Behind each ear of our show robot we want something that looks like a gear. It drives nothing and bears only knocks; visitors see it from about a metre away.

Each ear sits on the end of a 10 mm square bar; take the centre of that end as datum. The ear's flat back touches the bar's end. It is 64 mm across there, and flares to 92 mm over the next 10 mm outward. Inboard, the nearest shell of the head is 14 mm from the bar's end, and a flat lever, 3 mm thick, must fit into that room too. Two are needed a year.

It only has to look right and stay put. I print it in PA12 and paint it: 24 teeth cost no extra work that way, and nothing loads them.

The ear hides whatever lies within 32 mm of the axis at its back. So the root is at 35 mm and the tips at 40 mm, which shows the full tooth in the gap under the ear's flare, yet inside its 46 mm rim. The teeth taper toward the tip, as on a real gear.

At 8 mm thick, with its outer face level with the bar's end, the wheel leaves 6 mm inboard: 3 for the lever and 3 of air. A 10.3 mm square hole slides over the bar, keeps the wheel from turning and leaves 0.15 mm a side for glue.

The part in FreeCAD (millimetres):

```python
"""Ear wheel. The toothed ring behind the ear: an ornament, which turns nothing.
z points outward from the wheel's inboard face, so the centre of the bar's end lies at z = 8."""

import FreeCAD as App
import Part
from FreeCAD import Vector

EAR_BAR = 10
EAR_WHEEL = (80, 8)
EAR_TEETH = 24


def outline(*corners):
    """A face through corners (x, y)."""
    points = [Vector(x, y, 0) for x, y in corners]
    return Part.Face(Part.makePolygon(points + points[:1]))


r, thick = EAR_WHEEL[0] / 2, EAR_WHEEL[1]
piece = Part.makeCylinder(r - 5, thick)

tooth = outline((r - 6, -3.2), (r, -1.6), (r, 1.6), (r - 6, 3.2)).extrude(Vector(0, 0, thick))
teeth = [tooth.rotated(Vector(0, 0, 0), Vector(0, 0, 1), i * 360 / EAR_TEETH) for i in range(EAR_TEETH)]
piece = piece.multiFuse(teeth).removeSplitter()

hole = EAR_BAR + 0.3
piece = piece.cut(Part.makeBox(hole, hole, thick + 2, Vector(-hole / 2, -hole / 2, -1)))

result = piece
Part.show(result)
```
